In a robot's wrist joint, the rotor shaft's front bearing has to be held in an aluminium gear cover. The bearing is 30 × 42 × 7 mm and sits flush in the cover. Its outer ring's face runs from 37.2 to 42 mm in diameter; the inner ring ends at 34.8 mm and spins.

Round the bearing the cover has a flat recess, 61 mm in diameter and 2 mm deep, with 5 mm of metal behind it. A gear cup ends 1 mm beyond the recess's rim and must never be touched. The gear's hub, 34 mm in diameter, turns through the middle.

The gear pushes the shaft with about 150 N, either way. A wave spring behind the shaft's rear bearing adds a steady 75 N toward the gear. Grease is present, and loose burrs would ruin the gear. Four hundred pieces a year.

Only 2 mm of depth is free before the gear cup's 1 mm of air, so this is a flat ring and nothing may stand proud of it.

It is 60 mm across with a 38 mm hole. That overlaps the bearing's outer ring by 2 mm all round, stays 1.6 mm clear of the spinning inner ring, and lets the 34 mm hub through.

DC01 sheet of 2 mm fills the recess exactly. Four M3 countersunk screws on a 52 mm circle hold it. Their cones are 1.9 mm deep, so the heads end flush, where cap heads would reach the gear. Gear and spring together push on the ring with up to 225 N, or 56 N a screw. The ring also pries on its rim: the load lies 10 mm inside it and the screws 4 mm, so each screw carries up to 141 N. An M3 takes over 2,000 N.

The ring is laser-cut and countersunk, then tumbled to take off burrs that could get into the gear. Blackening is enough protection in grease.

The model, in build123d:

```python
"""Small retainer. z = 0 lies on the recess's floor; the countersunk face, at z = -2, looks toward the gear."""

from math import cos, radians, sin
from types import SimpleNamespace as Sizes
from build123d import *

CLEAR = {2.5: 2.9, 3: 3.4, 4: 4.5, 5: 5.5, 6: 6.6, 8: 9, 10: 11, 12: 13.5, 16: 17.5}
CONE = 2.24  # countersunk head, in thread diameters


def joint_size(**sizes):
    """A joint's sizes, and places along its axis that follow from them. This ring uses only bearing_d and retainer: diameter, bolt circle, number of screws and their length."""
    s = Sizes(**sizes)
    s.foot = -s.flange_t - 2
    s.teeth1 = s.foot + s.cup
    s.teeth0 = s.teeth1 - s.teeth
    s.cover = s.teeth1 + (COVER_REGISTER if s.unit else 0)
    s.nose0 = s.front - s.nose_l
    s.stack0 = s.back + 3 + s.overhang
    s.stack1 = s.stack0 + s.stack
    s.wall0 = s.stack1 + s.overhang + 1.5
    s.wall1 = s.wall0 + BEARING_W + 2
    s.rear = s.wall1 - BEARING_LIP - WAVE_H - BEARING_W
    s.tie_z = s.wall1 - s.tie_sunk if s.unit else s.seat
    s.brake1 = s.wall1 + s.brake_t
    s.shaft1 = s.brake1 + 4
    s.board = s.wall1 + s.standoff
    return s


BEARING_W = 7
BEARING_LIP = 1.5
WAVE_H = 2
RETAINER_T = 2
COVER_REGISTER = 2
SMALL_MOTOR = dict(kit="Small", stator_d=70, gap_d=51, rotor_bore=40, overhang=5, slots=18, poles=20, carrier_d=82, post_pcd=76, tie_m=3, journal=30, bearing_d=42, nose_d=29, flats=27, nose_l=10,
                   shaft_bore=20.5, tube_d=19, tube_end=17, tube_bore=15, tube_bearing=(23, 4), brake_d=57, brake_t=13, brake_pcd=51, brake_m=2.5, ring_seat=26, ring_d=34, lead_r=30, lead_hole=5.8, lead_d=2.6,
                   standoff=25, posts=(0, 135, 225), board_d=85, board_hole=22, board_flat=32, board_side=35, phase_x=(-14, 0, 14), phase_y=29.5, phase_m=3, tie_x=17, drop_r=45.2, boss=48, retainer=(60, 52, 4, 6),
                   inward={"plus": (29, -16.4, 4), "minus": (29, -4.7, 3), "bus": (29, 8, 0)}, outward={"plus": (-22, -16.4, 4), "minus": (-22, -4.7, 3), "bus": (-22, 6.5, 0)})
SMALL = joint_size(name="Small", ratio=80, unit=True, cup=34, teeth=10, flex_d=64, flex_boss=40, body_d=85, register=85, race_d=82, front=27, back=30,
                   flange_d=98, flange_t=8, flange_pcd=92, flange_n=12, flange_m=3, flange_l=16, roller=5, track=-17, out=24, out_d=62, out_pcd=44, out_n=8, out_m=5, out_l=16, pilot=30, dowel=(4, 10),
                   stack=18, tie_pcd=76, tie_angles=(15, 105, 195, 285), tie_l=50, tie_sunk=0, barrel=110, wall=6, seat=13, rim_d=90, rim=12, cap_h=10, cap_pcd=99, cap_m=3, cap_l=12, flutes=0, **SMALL_MOTOR)
UP, DOWN = (Align.CENTER, Align.CENTER, Align.MIN), (Align.CENTER, Align.CENTER, Align.MAX)
OVER = Rot(180, 0, 0)


def circle(d, angles, z=0, turn=Location()):
    """Places on a bolt circle; angles may be a count."""
    angles = [360 * k / angles for k in range(angles)] if isinstance(angles, int) else angles
    return [Pos(d / 2 * cos(radians(a)), d / 2 * sin(radians(a)), z) * turn for a in angles]


def drill(d, depth, places):
    with Locations(*places):
        Cylinder(d / 2, depth, align=DOWN, mode=Mode.SUBTRACT)


def countersink(m, depth, places):
    drill(CLEAR[m], depth, places)
    with Locations(*places):
        Cone(m / 2, CONE * m / 2, (CONE - 1) * m / 2, align=DOWN, mode=Mode.SUBTRACT)
        Cylinder(CONE * m / 2, 1, align=UP, mode=Mode.SUBTRACT)


def disc(d, z0, z1, mode=Mode.ADD):
    with Locations((0, 0, z0)):
        Cylinder(d / 2, z1 - z0, align=UP, mode=mode)


def retainer_screws(s, z):
    return circle(s.retainer[1], s.retainer[2], z, OVER)


s = SMALL

with BuildPart() as plate:
    disc(s.retainer[0], -RETAINER_T, 0)
    Hole(s.bearing_d / 2 - 2)
    countersink(3, RETAINER_T, retainer_screws(s, -RETAINER_T))

result = plate.part
```
